- Turned by hand to lock a lawn edger's front wheel arm sideways on its shaft; 30,000 a year.
- Drives an M8 x 45 hexagon screw, 13 mm across flats with a 5.3 mm head. The two are never taken apart.
- Datum: underside of the screw head. With the screw tight, the arm's threaded boss begins 20.5 mm below it.
- A frame wall can come within 34 mm of the screw's axis.
- Hand torque up to 3 N m, with wet or gloved hands.
- Mud, sunlight and petrol drips.

Since the screw stays in the knob for life, the knob is injection moulded in polypropylene round the screw's head, and the hexagon carries the torque. The grade is black and stabilised against sunlight, since plain polypropylene turns brittle outdoors.

It is 52 mm across, which leaves 8 mm to the frame wall. At that rim 3 N m takes about 115 N from the fingers. Eight shallow flutes give a wet glove something to hold.

The knob is 20 mm high and ends 9 mm above the boss when tight, so it can't bottom before the screw clamps. It is cored from below to a wall of about 2.5 mm, with a central boss round the screw. This avoids a thick lump that would sink, and the open side faces away from the hand. The sides have 2 degrees of draft.

The model, in CadQuery:

```python
"""Lateral knob. z = 0 is halfway up it; the underside of the screw head is at z = 1.5."""

import math

import cadquery as cq

KNOB_D, KNOB_H, KNOB_SCREW = 52, 20, 45


def turned(*profile):
    """A round piece about z, from radius and height."""
    return cq.Workplane("XZ").polyline(profile).close().revolve(360, (0, 0), (0, 1))


def fluted(d, flutes):
    return (
        cq.Sketch()
        .circle(d / 2)
        .parray(0.67 * d, 180 / flutes, 360, flutes)
        .circle(0.21 * d, mode="s")
        .reset()
        .clean()
        .vertices()
        .fillet(0.08 * d)
        .reset()
    )


HEX = {8: (13, 5.3)}  # across flats, head


def hexagon(flats, height):
    head = cq.Workplane("XY").polygon(6, flats / math.cos(math.pi / 6)).extrude(height)
    return head.intersect(
        turned((0, 0), (0.475 * flats + 1.732 * height, 0), (0.475 * flats, height), (0, height))
    )


def hex_bolt(d, length):
    return hexagon(*HEX[d]).union(cq.Workplane("XY").circle(d / 2).extrude(-length))


def drafted(d, top, draft=1.4):
    """A fluted body from the underside of the knob up to top."""
    return (
        cq.Workplane("XY")
        .placeSketch(
            fluted(d, 8).moved(cq.Location((0, 0, -KNOB_H / 2))),
            fluted(d - draft, 8).moved(cq.Location((0, 0, top))),
        )
        .loft()
    )


hub = turned(
    (0, -KNOB_H / 2),
    (6.6, -KNOB_H / 2),
    (6.9, -4),
    (9.4, -1),
    (9.7, KNOB_H / 2 - 2),
    (0, KNOB_H / 2 - 2),
)

knob = (
    drafted(KNOB_D, KNOB_H / 2)
    .cut(drafted(KNOB_D - 5, KNOB_H / 2 - 2.5))
    .union(hub)
    .cut(hex_bolt(8, KNOB_SCREW).translate((0, 0, 1.5)))
)

result = knob
```
